The fork carriage of a stacker hangs on two leaf chains. This bar takes their pull and passes it to the two carriage plates, whose inner faces are 428 mm apart.

Measure x forward from the plane of the chains and y from the centreline. The chains end in M16 studs at y ±192, with a nut above and below, and pull up with as much as 11.7 kN each. Beside them, at y ±160, stand the feet of two cable chains. Each foot reaches from x −15.5 to 34.5 and is held by an M12 screw in line with the studs. The wire of a height sensor comes up from below at x 5, y 100, and ends in an M5 stud 8 mm long.

The inner mast's cross ties pass at x −54. 200 a year, indoors.

Flat bar is enough here: 70 x 25 mm S355, sawn to 428 so that it fits between the carriage plates and is welded to them.

The chains pull only 22 mm from the plates. Even with ends that gave no stiffness, the moment would be 11.7 kN x 22 = 257 N m. At the stud's hole, where 52.5 mm of width is left, that is 47 MPa.

The cable chains' feet set the width. They reach further forward than back, so the bar does too: 25 mm behind the chains and 45 ahead, about 10 mm past each end of a foot. Its back stays 29 mm clear of the cross ties.

The holes are drilled through, 17.5 mm for the studs and 13.5 for the feet. The M5 thread for the wire is blind, 10 mm deep from below.

CAD program (CadQuery, mm):

```python
"""Chain bar. Here x runs forward from the middle of the bar's width, 10 mm ahead of the plane of the chains; z runs up from its underside."""

import cadquery as cq

SIDES = (-1, 1)
PITCH = {3: 0.5, 4: 0.7, 5: 0.8, 6: 1, 8: 1.25, 10: 1.5, 12: 1.75, 16: 2, 20: 2.5}  # ISO metric coarse
CLEAR = {3: 3.4, 4: 4.5, 5: 5.5, 6: 6.6, 8: 9, 10: 11, 12: 13.5, 16: 17.5, 20: 22}  # ISO 273 medium
LIMIT_THREAD = 10
DRAW_WIRE_AT = (-95, 100)
SHEAVE_X = -155
SHEAVE_Y = 211
CHAIN_R = 55
CHAIN_X = SHEAVE_X + CHAIN_R
CHAIN_BAR_SHIFT = 10
CHAIN_GROOVE, LEAD_GROOVE = (7, 31), (38, 64)
CHAIN_Y, LEAD_Y = (SHEAVE_Y - (groove[0] + groove[1]) / 2 for groove in (CHAIN_GROOVE, LEAD_GROOVE))
CHEEK_Y = 214
CHAIN_BAR = (70, 25)


def tapped(points, size, depth):
    """Blind threads that run up from the underside; the drill goes three pitches deeper."""
    places = cq.Workplane("XY").pushPoints(points)
    thread = places.circle(size / 2).extrude(depth)
    drill = places.circle(round(size - PITCH[size], 1) / 2).extrude(depth + 3 * PITCH[size])
    return thread.union(drill)


CHAIN_BAR_HOLES, HOLDER_HOLES = ([(-CHAIN_BAR_SHIFT, side * y) for side in SIDES] for y in (CHAIN_Y, LEAD_Y))
WIRE_END_AT = (DRAW_WIRE_AT[0] - CHAIN_X - CHAIN_BAR_SHIFT, DRAW_WIRE_AT[1])


def make_chain_bar():
    return (
        cq.Workplane("XY")
        .box(CHAIN_BAR[0], 2 * CHEEK_Y, CHAIN_BAR[1], centered=(True, True, False))
        .faces(">Z")
        .workplane(origin=(0, 0, 0))
        .tag("top")
        .pushPoints(CHAIN_BAR_HOLES)
        .hole(CLEAR[16])
        .workplaneFromTagged("top")
        .pushPoints(HOLDER_HOLES)
        .hole(CLEAR[12])
        .cut(tapped([WIRE_END_AT], 5, LIMIT_THREAD))
    )


result = make_chain_bar()
```
